- Housing of a blind-mating connector on the rear wall of a 120 V battery drawer.
- Datum: on the wall's outer face, midway between two 4 mm rivets at x ±64; y up, z toward the socket.
- Wall: 1 mm steel, opening 93.5 x 23 centred at (-8.5, 1).
- The floating socket takes a hood 110.5 x 24 outside, reaching z 18. It has slots for 1.4 mm keys in the hood's ends (left y -6, right y 0) and for 1.4 mm ribs on its lower wall at x -1.5, 7, 17, 26, 33.5 and 41.
- Blade carrier: 34 x 10 at (-29.5, 1), entered from behind, with a 35 x 13 collar.
- Five 2 mm pins at y -7, x -6.5, 1.5, 11.5, 22 and 30; their collars seat at z 4, with a knurl under each.
- Circuit board: 93 x 20.5 centred at (-8.5, 0), front face at z -8, screws at y 1, x -51, -8 and 27. Two live leads and the earth lead leave its back behind the blades, under cover vents.
- 150 N push or pull; flame-retardant; 4,000 a year.

So many seats in one insulating part call for a moulding. Glass-filled PBT is stiff, holds its size in damp air and comes in a flame-retardant grade.

A 3 mm flange lies on the outside of the wall, so a push goes straight into steel. A pull is shared by the two rivets, 75 N each. The hood has walls of about 2 mm, and the last 3 mm of its nose tapers at 12° to find the floating socket. Keys and ribs follow the socket's slots.

Inside, a ledge at z 4 seats the pins' collars, and the pin holes are 0.02 mm tight. A moulded hole can vary by more than that, so it is the knurls that hold the pins. A barrier separates power from signals.

Behind the flange a skirt passes through the wall's opening, and three bosses carry the board at z -8. Only the skirt's top wall runs on, to z -21 and 38 mm wide, as a roof between the live joints and the vents. Four notches in its end take cable ties for the leads. Draft runs both ways from the flange's back, so the mould needs only a straight pull.

The model, in CadQuery:

```python
"""Shroud."""

import cadquery as cq

MOULDED_RIVET_HOLE = 4.5
RIVET_SPAN = 128
FLANGE_W, FLANGE_H, FLANGE_T, FLANGE_EAR = 107, 29, 3, 5.5
HOOD_W, HOOD_H, HOOD_L, HOOD_R, HOOD_WALL, NOSE = 110.5, 24, 18, 5, 2, 3
GUIDE_XS, DIVIDER_X, KEY_YS = (-1.5, 7, 17, 26, 33.5, 41), -10, (-6, 0)
PIN_XS = (-6.5, 1.5, 11.5, 22, 30)
PIN_Y = -7
PIN_D = 2
LEDGE_END, LEDGE_TOP, LEDGE_FACE, SPARE_XS = 49, -5, 4, (37.5, 45)
TIGHT = 0.02
CARRIER_X = -29.5
CARRIER_Y = 1
CARRIER_W = 34
CARRIER_H = 10
CARRIER_FACE = 15
BLADE_PITCH = 5.2
BOARD_X = -8.5
BOARD_W = 93
BOARD_H = 20.5
BOARD_BACK = 8
BOARD_SCREWS = [(CARRIER_X + s * 21.5, CARRIER_Y) for s in (-1, 1)] + [(27, CARRIER_Y)]
LEAD_PITCH, LEAD_Y = 1.5 * BLADE_PITCH, 7.2
LEAD_PADS = [(CARRIER_X + i * LEAD_PITCH, LEAD_Y) for i in (-1, 0, 1)]  # minus, earth, plus
SEAT_Y, SEAT_H, SEAT_R, SEAT_WALL = 1, BOARD_H + 2, 2.5, 1.8  # the shroud's skirt, on which the board lies
ROOF_W, ROOF_L, TIE_W, TIE_L = 38, 21, 2.5, 5


def rounded_rect(width, height, radius):
    return cq.Sketch().rect(width, height).vertices().fillet(radius)


def at(x=0, y=0, z=0):
    return cq.Workplane("XY", origin=(x, y, z))


inner_w, inner_h = HOOD_W - 2 * HOOD_WALL, HOOD_H - 2 * HOOD_WALL
depth = HOOD_L - FLANGE_T

# flange with two ears
tip, x, y = RIVET_SPAN / 2 + 1.6 * FLANGE_EAR, FLANGE_W / 2, FLANGE_H / 2
shroud = (
    at()
    .polyline([(tip, 0), (x, y), (-x, y), (-tip, 0), (-x, -y), (x, -y)])
    .close()
    .extrude(FLANGE_T)
    .edges("|Z")
    .fillet(FLANGE_EAR)
    .faces(">Z")
    .edges()
    .fillet(0.5)
)

# hood with a tapered nose
hood = (
    at(z=FLANGE_T)
    .placeSketch(rounded_rect(HOOD_W, HOOD_H, HOOD_R))
    .extrude(depth - NOSE, taper=1)
    .faces(">Z")
    .wires()
    .toPending()
    .extrude(NOSE, taper=12)
)
hood_foot = cq.selectors.BoxSelector(
    (-HOOD_W / 2 - 1, -HOOD_H / 2 - 1, FLANGE_T - 0.1),
    (HOOD_W / 2 + 1, HOOD_H / 2 + 1, FLANGE_T + 0.1),
    boundingbox=True,
)
shroud = shroud.union(hood).edges(hood_foot).fillet(0.6)
cavity = (
    at(z=FLANGE_T)
    .placeSketch(rounded_rect(inner_w, inner_h, HOOD_R - HOOD_WALL))
    .extrude(depth, taper=-0.6)
    .faces("<Z")
    .edges()
    .fillet(0.8)
)
shroud = shroud.cut(cavity)

# guide ribs, polarising keys, and the barrier between power and signals
guides = (
    at(z=FLANGE_T)
    .pushPoints([(x, -inner_h / 2 + 0.9) for x in GUIDE_XS])
    .rect(1.4, 3)
    .extrude(depth - 1, taper=0.6)
)
keys = (
    at(z=FLANGE_T)
    .pushPoints([(s * (inner_w / 2 - 1), y) for s, y in zip((-1, 1), KEY_YS)])
    .rect(3.5, 1.4)
    .extrude(depth - 1, taper=0.6)
)
divider = (
    at(DIVIDER_X, 0, FLANGE_T)
    .rect(1.5, inner_h + HOOD_WALL)
    .extrude(CARRIER_FACE - FLANGE_T, taper=0.6)
)
ledge = (
    at(z=FLANGE_T)
    .moveTo(DIVIDER_X, -inner_h / 2 - 0.5)
    .rect(LEDGE_END - DIVIDER_X, LEDGE_TOP + inner_h / 2 + 0.5, centered=False)
    .extrude(LEDGE_FACE - FLANGE_T)
)
ledge_ribs = (
    at(z=FLANGE_T)
    .pushPoints([(x, 0) for x in PIN_XS + SPARE_XS])
    .rect(1.4, inner_h + 1)
    .extrude(LEDGE_FACE - FLANGE_T)
)
shroud = shroud.union(guides).union(keys).union(divider).union(ledge.union(ledge_ribs))

# skirt through the rear wall, with the board's seat and screw bosses
skirt = (
    at(BOARD_X, SEAT_Y)
    .placeSketch(rounded_rect(BOARD_W, SEAT_H, SEAT_R))
    .extrude(-ROOF_L, taper=0.6)
)
seat = (
    at(BOARD_X, SEAT_Y)
    .placeSketch(rounded_rect(BOARD_W - 2 * SEAT_WALL, SEAT_H - 2 * SEAT_WALL, SEAT_R - SEAT_WALL))
    .extrude(-ROOF_L, taper=-0.6)
)
bosses = at().pushPoints(BOARD_SCREWS).circle(6.4 / 2).extrude(-BOARD_BACK, taper=1)
screw_holes = at(z=-BOARD_BACK).pushPoints(BOARD_SCREWS).circle(2.4 / 2).extrude(BOARD_BACK + 0.8)
shroud = shroud.union(skirt).cut(seat).union(bosses).cut(screw_holes)

# only its top wall runs on past the board, as a roof over the live joints, notched for the leads' ties
roof = at(CARRIER_X, FLANGE_H / 2, -BOARD_BACK).rect(ROOF_W, FLANGE_H).extrude(-ROOF_L)
behind_board = at(z=-BOARD_BACK).rect(RIVET_SPAN, FLANGE_H).extrude(-ROOF_L).cut(roof)
ties = (
    at(CARRIER_X, 0, -ROOF_L)
    .rarray(LEAD_PITCH, 1, len(LEAD_PADS) + 1, 1)
    .rect(TIE_W, FLANGE_H)
    .extrude(TIE_L, taper=1)
)
shroud = shroud.cut(behind_board).cut(ties)

# holes through the flange
rivet_holes = (
    at()
    .pushPoints([(-RIVET_SPAN / 2, 0), (RIVET_SPAN / 2, 0)])
    .circle(MOULDED_RIVET_HOLE / 2)
    .extrude(LEDGE_FACE)
)
pin_holes = (
    at()
    .pushPoints([(x, PIN_Y) for x in PIN_XS])
    .circle((PIN_D - TIGHT) / 2)
    .extrude(LEDGE_FACE)
)
carrier_hole = (
    at(CARRIER_X, CARRIER_Y)
    .placeSketch(rounded_rect(CARRIER_W + 0.2, CARRIER_H + 0.2, 2.1))
    .extrude(LEDGE_FACE)
)
shroud = shroud.cut(rivet_holes).cut(pin_holes).cut(carrier_hole)

result = shroud
```
